This part joins a drop-out fuse tube to its hinge and carries 100 A. 20,000 a year, outdoors.

Datum: the pivot axis; x towards the insulator, z up, holder shut.
- Open hinge pockets, 14.3 mm, outer faces 64 apart. Bolsters inside are 46 apart. Shoulders 36 apart, at x = 12.5, z = -3 to 6, must hold the part down against recoil until it hangs.
- The tube's fork, 14.6 mm gap, turns on a 6 mm pin at x = -15, z = 37. It stops against the part at x = -13, z = 19 to 25, and again after folding 51 degrees.
- A sprung latch, 19 mm wide, turns on a 6 mm pin pressed in along the pivot axis. After 90 degrees its heel stops under the part at z = 7. Its spring, 14.5 mm across, braces one leg against the part at x = 7.25.
- Contact fingers press from both sides with 60 N, x = 17.5 to 35.5. They need faces 33 apart at z = 16.5, narrowing downward at 22 degrees. Their fork's throat is 26 wide.
- The link's tail is clamped on an M10 stud at x = 35, z = 7.5, pointing down and 30 degrees inward.
- Hook sticks: 16 mm knob, 9.5 shank; hooks need a 25 mm eye.

So many faces at odd angles rule out bar stock and presswork. I cast the trunnion in CuAl10, which is strong enough for the pivots and conducts well enough in thick sections. Afterwards only the pin holes are drilled and the stud's hole tapped, 15 mm deep.

The pivots are 14 mm, for easy lifting out of the pockets. Inside them, lobes of 12 mm radius and 45 mm width run behind the shoulders with 0.5 mm of play and overlap them by 4.5 mm a side. They cover only part of the circle, so the hanging holder comes free.

The body is 23 mm wide to pass the 26 mm throat, and narrows to a 14 mm eye in the fork. A 20 mm cavity below houses the latch. The wedge faces stand out on both sides, close to the stud's pad, so the current's path is short.

A window 26 mm high serves as lifting eye. Above it, an 18 mm keyhole with an 11 mm slot takes the stick's knob.

The model, in build123d:

```python
"""Trunnion."""

from math import cos, radians, sin, tan
from build123d import *

CAST_EDGE = 0.8
SEAT_FILLET = 0.5
BOLT_D = 10
BOLT_PITCH = 1.5
PIN_SEAT = 6
EYE_HOLE = 6.1
TOGGLE = (-15, 37)
EAR_R = 7.5
STOP_X = -13  # the fork's stop face
PIVOT_D, HUB_D = 14, 20
LOBE_R, LOBE_W, LOBE_ARC = 12, 45, (-115, 100)  # lobes lock the pivots in their pockets until the holder hangs open
BODY_W, CAVITY_W, CAM_W, EYE_W, EYE_Z, EYE_TAPER = 23, 20, 33, 14, 25.5, (-6.5, -1)
STUD_AT = (35, 7.5)
STUD_ANGLE = 30
PAD_L = 13
STUD_TAP, STUD_DRILL, DRILL_POINT = 15, 18, 118
PAD = [(STUD_AT[0] + s * PAD_L * cos(radians(STUD_ANGLE)), STUD_AT[1] + s * PAD_L * sin(radians(STUD_ANGLE)), 1) for s in (-1, 1)]
COIL_D = 13
COIL_WIRE = 1.5
HEEL = 7  # the latch's heel stops on the trunnion
SPRING_WALL = (COIL_D + COIL_WIRE) / 2
ROOF = [(STOP_X, 19), (-5, 19, 2), (0.5, 13.5, 2), (SPRING_WALL, 13.5, 1), (SPRING_WALL, HEEL), (19, HEEL, 2), *PAD]
BODY = [*ROOF, (38, 29, 8), (30, 47.5, 10), (-5, 47, 15), (-15.5, 53.5, 1), (-18, 43), (-18, 31), (STOP_X, 27, 2)]
WINDOW = [(-7, 43.5, 4), (-6.5, 25, 6), (1.5, 17.5, 6), (16, 17.5, 6), (24, 31, 6), (24, 44, 4)]  # the lifting eye, 26 inside
KEYHOLE_X, KEYHOLE_D, KEYHOLE_L, KEYHOLE_W = 6.5, 18, 8, 11  # takes a hook stick's 16 knob on its 9.5 shank
GUSSET, GUSSET_W = [(0, 0), (-9, 3), ROOF[0], (STOP_X, 24.5, 2), (-7, 24.5, 2), (3, 15)], 27  # lies between the hinge's walls
CAM = [(0, 0), (-8, 9, 2), (0, 17, 15), (35.5, 17, 2), (36, 9.5, 2), (31, HEEL), (15.5, HEEL), (10, 0)]
WEDGE_X, WEDGE_TOP = 16, 16.5  # the cams' tails are wedges, on which the contact fingers bear
WEDGE_ANGLE = 22  # the fingers squeeze the wedges out, which offsets their friction at drop-out
HINGE_W = 64
HINGE_END = 81


def spot(point, y=0):
    return Pos(point[0], y, point[1])


STUD = spot(STUD_AT) * Rot(0, 180 - STUD_ANGLE, 0)
HANG = (Align.CENTER, Align.CENTER, Align.MAX)


def outline(points):
    """A face through the points, rounded where a point has a radius."""
    with BuildSketch(mode=Mode.PRIVATE) as face:
        with BuildLine():
            Polyline([p[:2] for p in points], close=True)
        make_face()
        for radius in sorted({p[2] for p in points if p[2:]}):
            corners = [Vector(p[:2]) for p in points if radius in p[2:]]
            fillet([v for v in face.vertices() if Vector(v) in corners], radius)
    return face.sketch


def keyhole():
    with BuildSketch(mode=Mode.PRIVATE) as hole:
        Circle(KEYHOLE_D / 2)
        SlotCenterPoint((KEYHOLE_L / 2, 0), (KEYHOLE_L, 0), KEYHOLE_W)
    return hole.sketch


machined = True

reach, pilot = HINGE_END, (BOLT_D - BOLT_PITCH) / 2
with BuildPart() as cam:
    for points, width in ((CAM, CAM_W), (GUSSET, GUSSET_W)):
        with BuildSketch(Plane.XZ.offset(CAVITY_W / 2)):
            add(outline(points))
        extrude(amount=(width - CAVITY_W) / 2)
    with BuildSketch(Plane.YZ.offset(WEDGE_X)):
        add(outline([(-CAM_W / 2, WEDGE_TOP), (-CAM_W / 2, 0), (WEDGE_TOP * tan(radians(WEDGE_ANGLE)) - CAM_W / 2, 0)]))
    extrude(amount=reach, mode=Mode.SUBTRACT)
with BuildPart() as trunnion:
    with BuildSketch(Plane.XZ):
        add(outline(BODY))
        add(outline(WINDOW), mode=Mode.SUBTRACT)
        with Locations(TOGGLE):
            Circle(EAR_R)
    extrude(amount=BODY_W / 2)
    with BuildSketch(Plane.XY.offset(EYE_Z)):  # the eye is narrowed for the tube's fork
        add(outline([(-reach, -BODY_W / 2), (EYE_TAPER[1], -BODY_W / 2), (EYE_TAPER[0], -EYE_W / 2), (-reach, -EYE_W / 2)]))
    extrude(amount=reach, mode=Mode.SUBTRACT)
    add(cam.part)
    with BuildSketch(Plane.XZ.offset(CAVITY_W / 2)):
        with BuildLine():
            arc = CenterArc((0, 0), LOBE_R, LOBE_ARC[0], LOBE_ARC[1] - LOBE_ARC[0])
            Polyline(arc @ 1, (0, 0), arc @ 0)
        make_face()
    extrude(amount=(LOBE_W - CAVITY_W) / 2)
    fillet(trunnion.edges().filter_by(GeomType.CIRCLE).sort_by(Axis.Y)[0], CAST_EDGE)
    for d, width in ((HUB_D, CAM_W), (PIVOT_D, HINGE_W)):
        with BuildSketch(Plane.XZ.offset(CAVITY_W / 2)):
            Circle(d / 2)
        extrude(amount=(width - CAVITY_W) / 2)
    fillet(trunnion.edges().sort_by(Axis.Y)[0], CAST_EDGE)
    roots = ((PIVOT_D / 2, -LOBE_W / 2), (PIVOT_D / 2, -CAM_W / 2), (LOBE_R, -CAM_W / 2))
    fillet([e for e in trunnion.edges().filter_by(GeomType.CIRCLE) if (round(e.radius, 2), round(e.center().Y, 2)) in roots], SEAT_FILLET)
    mirror(about=Plane.XZ)
    with BuildSketch(Plane((KEYHOLE_X, 0, TOGGLE[1]))):
        add(keyhole())
    extrude(amount=KEYHOLE_D, mode=Mode.SUBTRACT)
    if machined:
        with Locations(Rot(90, 0, 0)):
            Hole(PIN_SEAT / 2)
        with Locations(spot(TOGGLE) * Rot(90, 0, 0)):
            Hole(EYE_HOLE / 2)
        with Locations(STUD):
            Hole(BOLT_D / 2, STUD_TAP)
            Hole(pilot, STUD_DRILL)
        with Locations(STUD * Pos(0, 0, -STUD_DRILL)):
            Cone(0, pilot, pilot / tan(radians(DRILL_POINT / 2)), align=HANG, mode=Mode.SUBTRACT)

result = trunnion.part
```
